When a rail is sheared, the cut pushes the swinging die sideways, away from the fixed one. This part must stop that and keep the die gap at 0.1 mm.

Take x from the die's pivot end and height from the bed.
- It mounts on a flat steel face, x 24 to 98, up to height 18, with M8 threads at (34, 10) and (74, 10). A notch from x 83.5 to 96.5 breaks this face over its full height. The spring that opens the dies stands in it, and this part must close its open side. The die's back lies in the same plane, above height 18.
- The die swings 7.4° about (10, 26) and slides on this part, greased.
- The rail's offcut comes out through the die, 35 mm wide, centred on x 60. Its underside starts at height 35, and its rear edge sinks to 26. It must leave freely.
- Pivot washers and nut occupy x 2 to 18.
- Allow 1.4 kN of side thrust, an assumed fifth of the cutting force.
- Yearly need: 1,500.

A flat plate across the back does the job if the offcut can get out. I cut it by laser from 10 mm C45 and grind it to 9.8 mm, since the die slides on it. It is then blackened.

A window 42 mm wide, open at the top, starts at height 23. That is 3 mm below the lowest point of the sinking offcut. Two ears remain, 15 and 17 mm wide, and they bear on the die on either side of the rail. They reach up to height 49.

With 0.7 kN at the tip of the narrower ear, 31 mm above the mounting face, the stress is 700 × 31 / (15 × 9.8² / 6) = 90 MPa. The ear bends about 0.03 mm, a third of the die gap. All corners have a 4 mm radius. Two 9 mm holes take the M8 screws, and the plate starts at x 24, clear of the pivot nut.

The part in CadQuery (millimetres):

```python
"""Back plate."""

import cadquery as cq

CLEARANCE = {4: 4.5, 6: 6.6, 8: 9, 12: 13.5}
SLOT_AT = (60, 17)
HOLDER_L = 98
SILL_FROM = 24
BACK_H, BACK_T, BACK_R, WINDOW_W, WINDOW_FROM = 49, 9.8, 4, 42, 23
BACK_SCREWS = [(34, 10), (74, 10)]

window = (
    cq.Workplane("XY")
    .box(WINDOW_W, BACK_H, BACK_T, centered=(True, False, True))
    .translate((SLOT_AT[0], WINDOW_FROM, 0))
)

plate = (
    cq.Workplane("XY")
    .box(HOLDER_L - SILL_FROM, BACK_H, BACK_T, centered=(False, False, True))
    .translate((SILL_FROM, 0, 0))
    .cut(window)
    .edges("|Z")
    .fillet(BACK_R)
    .faces(">Z")
    .workplane(origin=(0, 0, 0))
    .pushPoints(BACK_SCREWS)
    .hole(CLEARANCE[8])
)

result = plate
```
